The electronics on top of a quadcopter's body need a guard against knocks from above and from the front. The same part carries the folding GPS mast.

Take the top of the upper deck as z = 0 and the body's centre as x = y = 0, x forward. Four M3 posts, 30 mm tall, stand at (43.5, ±22.3) and (-31.5, ±22.3). At x = 99.8 the deck, 1.5 mm thick, has a slot 22 mm wide and 2 mm long for the front edge. The mast's foot stands on a 1.2 mm plate, which lies on this part and shares its two rear posts; M2.5 screws hold the foot from below at x = -38 and -32.8, on the centre line. Mast and GPS weigh about 40 g.

Leads leave at both sides, so those stay open. Crews should see at a glance which way the nose points. Make it light; 1,000 a year.

One curved sheet can do all of this. I cut it flat by laser from 0.5 mm aluminium 6061-T6, roll it, brush off the burrs and anodise it black. At this volume that needs no forming tool.

The top is flat over the posts, where the mast stands. Ahead of x = 50 the sheet rolls down through 25° at 80 mm radius and 65° at 27 mm, so it meets the deck upright. Such wide radii don't crack hard sheet of this thickness. At the front edge a 19 mm tongue drops into the slot, and the shoulders beside it rest on the deck. The nose is thus held without a screw.

The sheet is 52 mm wide over the posts, leaving 2.1 mm outside their holes, and narrows to 35 mm at the nose. An arrow-shaped opening points forward. An oval and four 5.5 mm holes are also cut in the top.

The model, in build123d:

```python
"""Cover. x and y are the brief's; z = 0 is the underside of the flat top, on the posts, 30 mm above the deck."""

from math import asin, atan2, cos, degrees, dist, radians, sin
from build123d import *

INSIDE_R = 0.8  # corner radius of the arrow
EDGE = 0.3  # taken off the radius of the oval's long sides, so that short straight lines join them to its ends
M2, M25, M3 = 2, 2.5, 3
CLEAR = {M2: 2.2, M25: 2.7, M3: 3.2}
COVER_SLOT = (99.8, 0, 22, 2, 90)
NOSE_FRONT = 108.5
COVER_T, COVER_HALF, COVER_NOSE_HALF = 0.5, 26, 17.5
COVER_POST_H = 30
COVER_POSTS = [(43.5, 22.3), (-31.5, 22.3)]
COVER_REAR, COVER_BROW = -41.5, 50
COVER_ROLLS = [(80, 25), (27, 65)]  # outer radius and angle, each followed by a short flat
COVER_FLAT = 1
COVER_TONGUE = 19  # stands in the slot of the upper plate
COVER_TAPER = (57, 81, 40)  # from x, to x, radius of the blends
COVER_HOLES = [(31.5, 12, 5.5), (43.5, 12, 5.5)]
COVER_ARROW = [(21.8, -5, INSIDE_R), (31.5, 0, INSIDE_R), (21.8, 5, INSIDE_R)]
COVER_OVAL_X, COVER_OVAL = 52.5, (15.5, 7.6, 2.6)  # length, width, end radius
MAST_X = -28.5
FOOT_SCREWS = (-9.5, -4.3)


def polar(r, angle, centre=(0, 0)):
    return (centre[0] + r * cos(radians(angle)), centre[1] + r * sin(radians(angle)))


def bearing(point, centre=(0, 0)):
    return degrees(atan2(point[1] - centre[1], point[0] - centre[0]))


def both_sides(rows):
    """Features on the left and their twins on the right; a slot's angle is mirrored too."""
    return [*rows, *[(r[0], -r[1], *r[2:4], *[-a for a in r[4:]]) for r in rows if r[1]]]


def symmetric(half):
    """A closed outline from its left half."""
    return [*half, *[(x, -y, r) for x, y, r in half[::-1] if y]]


def belt(wheels):
    """The face inside a belt laid anticlockwise round circles (x, y, r); a negative r is a hollow."""
    spans = []
    for a, b in zip(wheels, wheels[1:] + wheels[:1]):
        way = bearing(b, a) - degrees(asin((b[2] - a[2]) / dist(a[:2], b[:2])))
        spans.append((polar(a[2], way - 90, a), polar(b[2], way - 90, b), way))
    edges = []
    for wheel, (_, arrive, before), (leave, end, after) in zip(wheels, spans[-1:] + spans, spans):
        sweep = (after - before) % 360 if wheel[2] > 0 else -((before - after) % 360)
        edges.append(Edge.make_three_point_arc(arrive, polar(wheel[2], before + sweep / 2 - 90, wheel), leave))
        edges.append(Edge.make_line(leave, end))
    return Face(Wire(edges))


def rounded(corners):
    """The face of a polygon (x, y, r) with a radius of its own at each corner."""
    if sum(a[0] * b[1] - b[0] * a[1] for a, b in zip(corners, corners[1:] + corners[:1])) < 0:
        corners = corners[::-1]
    wheels = []
    for a, b, c in zip(corners[-1:] + corners, corners, corners[1:] + corners[:1]):
        turn = (bearing(c, b) - bearing(b, a) + 180) % 360 - 180
        r = b[2] if turn > 0 else -b[2]
        wheels.append((*polar(r / cos(radians(turn / 2)), bearing(b, a) + turn / 2 + 90, b), r))
    return belt(wheels)


def holes(rows):
    """Round holes (x, y, diameter) as faces."""
    return [Face(Wire.make_circle(d / 2, Plane((x, y, 0)))) for x, y, d in rows]


COVER_SCREWS = [(*p, CLEAR[M3]) for p in both_sides(COVER_POSTS)]
FOOT_HOLES = [(MAST_X + x, 0, CLEAR[M25]) for x in FOOT_SCREWS]


def cover_path():
    """The cover's outer face from the side: (start, middle, end) of each roll, and the end of the flat after it."""
    point, slope, steps = (COVER_BROW, COVER_T), 0, []
    for r, angle in COVER_ROLLS:
        centre = polar(r, slope - 90, point)
        arc = [polar(r, 90 + slope - angle * share, centre) for share in (0, 0.5, 1)]
        slope -= angle
        point = polar(COVER_FLAT, slope, arc[2])
        steps.append((arc, point))
    return steps


def cover_plan(taper=COVER_TAPER[:2], nose=((NOSE_FRONT, COVER_NOSE_HALF, 1),)):
    """The cover seen from above; with the taper and the nose unrolled, its flat blank."""
    (start, end), blend = taper, COVER_TAPER[2]
    length, width, tip = COVER_OVAL
    reach = length / 2 - tip
    flank = (reach ** 2 + (width / 2) ** 2 - tip ** 2) / (width - 2 * tip) - EDGE
    with BuildSketch() as plan:
        add(rounded(symmetric([(COVER_REAR, COVER_HALF, 3), (start, COVER_HALF, blend), (end, COVER_NOSE_HALF, blend), *nose])))
        add(holes(COVER_SCREWS + FOOT_HOLES + both_sides(COVER_HOLES)), mode=Mode.SUBTRACT)
        add(rounded(COVER_ARROW), mode=Mode.SUBTRACT)
        with Locations((COVER_OVAL_X, 0)):
            add(belt([(reach, 0, tip), (0, width / 2 - flank, flank), (-reach, 0, tip), (0, flank - width / 2, flank)]), mode=Mode.SUBTRACT)
    return plan.sketch


plan, steps = cover_plan(), cover_path()
with BuildPart() as cover:
    with BuildSketch(Plane.XZ):
        with BuildLine():
            Line((COVER_REAR, COVER_T), (COVER_BROW, COVER_T))
            for arc, end in steps:
                ThreePointArc(*arc)
                Line(arc[2], end)
            offset(amount=COVER_T, side=Side.RIGHT)
        make_face()
    extrude(amount=COVER_HALF + 1, both=True)
    extrude(plan, amount=2 * COVER_POST_H, both=True, mode=Mode.INTERSECT)
    with Locations([(COVER_SLOT[0], side * (COVER_TONGUE + COVER_HALF) / 2, -COVER_POST_H) for side in (1, -1)]):
        Box(COVER_HALF, COVER_HALF, COVER_HALF, align=(Align.CENTER, Align.CENTER, Align.MAX), mode=Mode.SUBTRACT)

result = cover.part
```
